A 7 mm floating cable enters the top of a pool robot's hood, and people haul the machine up by it with 150 N. The cable arrives with a large plug moulded on, so the hood has an opening of 29.2 x 22 mm; taking the opening's centre on the hood's top face as datum, there are pilot holes for 4.2 mm screws 21 mm to each side along the long direction. Grip the cable, close the opening and guard the cable against kinking, in sun and pool water, with all of it removable by a dealer; two pieces go into each machine, 40,000 pieces a year.

The plug cannot pass a close-fitting hole, so the anchor must close round the cable from the sides. I make it as two like halves from one mould. Each has a clearance hole on one side and a pilot hole on the other, so two 3.5 mm screws draw a pair together.

The cable's bed is 7 mm in diameter, with three ribs that bite in by 0.55 mm. At 150 N they bear on about 33 mm² of jacket, some 4.5 MPa. Whether the jacket holds must be tested. Above, a bell mouth of 12 mm radius guides the cable when it is pulled aside. Its arc runs on to 90° from upright; if it ended at 56°, a level pull would bend the cable the last 34° over a sharp edge. This makes the mouth 31 mm wide and 15 mm high above the hood. Its rim is 33 mm across, so that the 8 mm heads of the hood screws pass with 0.5 mm to spare. The mouth's outside follows the arc and keeps its wall to 3.3 mm at most, where a straight cone would leave over 5 mm, and sink marks.

A 3 mm flange covers the opening and takes the two hood screws, 75 N each, whose holes lie half in each piece. The body reaches 17 mm down and fits the opening with 0.3 mm at each end. ASA stands the sun.

CAD program (CadQuery, mm):

```python
"""Cable anchor. One of two like halves. Screwed together, they bite the cable."""

import math
import cadquery as cq

DRAFT, FINE = 1, 0.6  # degrees: on walls; on ribs, bosses and bores
CABLE_D = 7
ANCHOR_HOLE = (14.6, 11)
ANCHOR_SCREW = 21
ANCHOR_T = 3
ANCHOR_CROSS, ANCHOR_DEEP, BELL_R = (9.8, -9), 17, 12
PILOT = {2.9: 2.3, 3.5: 2.8, 4.2: 3.3}  # core holes for thread-forming screws


def lean(height, angle=DRAFT):
    return abs(height) * math.tan(math.radians(angle))


def polar(r, angle):
    return r * math.cos(math.radians(angle)), r * math.sin(math.radians(angle))


def prism(x0, x1, z0, z1, depth, angle=DRAFT):
    """A block drawn at y = 0 and raised along y. Its walls lean in by the angle."""
    return (
        cq.Workplane("ZX")
        .center((z0 + z1) / 2, (x0 + x1) / 2)
        .rect(z1 - z0, x1 - x0)
        .extrude(depth, taper=angle)
    )


def post(d, depth, x, z, angle=FINE):
    """A boss or core pin, d across at y = 0, that narrows along y by the angle."""
    return cq.Workplane(
        obj=cq.Solid.makeCone(
            d / 2, d / 2 - lean(depth, angle), depth, cq.Vector(x, 0, z), cq.Vector(0, 1, 0)
        )
    )


BELL = [(CABLE_D / 2 + BELL_R - a, ANCHOR_T + b) for a, b in (polar(BELL_R, 45 * k) for k in range(3))]  # from upright to level


def anchor_mouth():
    """The cable's bed, with three ribs, and a bell mouth over it."""
    r, (lip, top) = CABLE_D / 2, BELL[-1]
    bites = [(r - bite, z + dz) for z in (-14, -9, -4) for bite, dz in ((0, -1), (0.55, -0.4), (0.55, 0.4), (0, 1))]
    return (
        cq.Workplane("XZ")
        .moveTo(*BELL[0])
        .threePointArc(BELL[1], BELL[2])
        .polyline(
            [
                (lip + 2, top - 0.2),
                (lip + 2, top + 2),
                (0, top + 2),
                (0, -ANCHOR_DEEP),
                (r + 0.5, -ANCHOR_DEEP),
                (r, 0.5 - ANCHOR_DEEP),
                *bites,
            ],
            includeCurrent=True,
        )
        .close()
        .revolve(360, (0, 0, 0), (0, 1, 0))
    )


r, (cross, level), (half, wide), (lip, top) = CABLE_D / 2, ANCHOR_CROSS, ANCHOR_HOLE, BELL[-1]

# the mouth trims its top; the rim clears the hood screws' heads
anchor = (
    cq.Workplane("XZ")
    .polyline(
        [
            (0, -ANCHOR_DEEP),
            (r + 2.6, -ANCHOR_DEEP),
            (r + 2.6, ANCHOR_T),
            (BELL[1][0] + 1.8, BELL[1][1] - 1.8),
            (lip + 1, top - 2),
            (lip + 1, top + 1),
            (0, top + 1),
        ]
    )
    .close()
    .revolve(180, (0, 0, 0), (0, 1, 0))
)
screws = (
    cq.Workplane("XY")
    .pushPoints([(-ANCHOR_SCREW, 0), (ANCHOR_SCREW, 0)])
    .circle(4.6 / 2)
    .extrude(ANCHOR_T)
)

anchor = (
    anchor.union(prism(-ANCHOR_SCREW - 6, ANCHOR_SCREW + 6, 0, ANCHOR_T, wide + 3, FINE))
    .union(prism(0.3 - half, half - 0.3, 2 - ANCHOR_DEEP, 1, ANCHOR_T))
    .union(post(7, wide - 0.4, -cross, level, DRAFT))
    .intersect(prism(-2 * ANCHOR_SCREW, 2 * ANCHOR_SCREW, -ANCHOR_DEEP, top + 2, 2 * wide))
    .cut(anchor_mouth())
    .cut(post(PILOT[3.5] + 0.1, wide, -cross, level))
    .cut(post(3.9, wide, cross, level))
    .cut(screws)
)

result = anchor
```
